- Job: holds a stepper motor beyond the end of a beam.
- Datum: the motor's shaft axis, on the motor's front face.
- Motor: NEMA 17, M3 holes on a 31 mm square, pilot 22 x 2 mm.
- Beam: its web's front face is level with the motor's face and starts 22 mm from the axis. It has M3 dowel holes 37 and 57 mm from the axis, 7.5 below it, and M5 accessory places at the same distances, 7.5 above. Flanges begin 18.5 mm above and below the axis.
- A moving carriage passes 8 mm in front of the web's face, 12 to 18 mm above the axis. A 27 mm spool turns 9 mm in front of the motor's face.
- Loads: a line pulls the shaft toward the beam with 60 N, 88 at a stall, 14 to 21 mm in front of the face. A hand may push the motor away from the beam with 150 N, 14 to 33 mm behind it.
- Warm motor, dry room. 20 a year.

The plate must fit in the 8 mm between web and carriage, so it is 6 mm plywood, laser-cut, with the M3 holes drilled.

A 42 mm square seat carries the motor, with a 22.5 mm opening for the pilot and four 3.4 mm holes. A tail 30 mm high laps the web and ends 62 mm from the axis, 3.5 mm clear of each flange. Its two 3.1 mm holes fit the M3 screws closely, so the screws set the shaft's position. Their heads stand 9 mm in front of the web, but the carriage passes above them. Two 5.5 mm holes above the screws keep the accessory places open; 5 mm would leave an M5 screw no clearance.

Outside the motor's seat, the weakest section runs through the first pair of holes: 21.4 x 6²/6 = 128 mm³. A stall gives at most 88 x 18/128 = 12 MPa. The hand's push adds to the resting line pull and gives at worst (150 x 36 + 60 x 14.5)/128 = 49 MPa. That may break the sheet, so this case must be tested. A thicker plate would use up the last 2 mm of clearance.

The model, in FreeCAD:

```python
"""Motor plate. A NEMA 17 seat about the origin, with a tail that laps the web."""

import FreeCAD as App
import Part
from FreeCAD import Vector

PLY = 6
M3_HOLE = 3.4
M3_CLOSE = 3.1
BEAM_LENGTH = 400
PITCH = 20
TAB = 10
M5_HOLE = 5.5
ROW_GAP = 15
BAYS = BEAM_LENGTH // PITCH
TABS_Y = [(k + 1) * PITCH - TAB / 2 for k in range(BAYS)]
TAIL_HEIGHT = 30
TAIL_END = 40
SEAT = 42
SEAT_OPENING = 22.5
MOTOR_Y = -22
MOTOR_PLATE_HOLES_Y = TABS_Y[:2]
MOTOR_HOLES = 31

seat = Part.makeBox(SEAT, SEAT, PLY, Vector(-SEAT / 2, -SEAT / 2, 0))
tail = Part.makeBox(TAIL_END - MOTOR_Y, TAIL_HEIGHT, PLY, Vector(0, -TAIL_HEIGHT / 2, 0))
plate = seat.fuse(tail).removeSplitter()

holes = [Part.makeCylinder(SEAT_OPENING / 2, PLY)]
for x in (-MOTOR_HOLES / 2, MOTOR_HOLES / 2):
    for y in (-MOTOR_HOLES / 2, MOTOR_HOLES / 2):
        holes.append(Part.makeCylinder(M3_HOLE / 2, PLY, Vector(x, y, 0)))
for y in MOTOR_PLATE_HOLES_Y:
    holes.append(Part.makeCylinder(M5_HOLE / 2, PLY, Vector(y - MOTOR_Y, ROW_GAP / 2, 0)))
for y in MOTOR_PLATE_HOLES_Y:
    holes.append(Part.makeCylinder(M3_CLOSE / 2, PLY, Vector(y - MOTOR_Y, -ROW_GAP / 2, 0)))  # under the screw heads

result = plate.cut(holes)
Part.show(result)
```
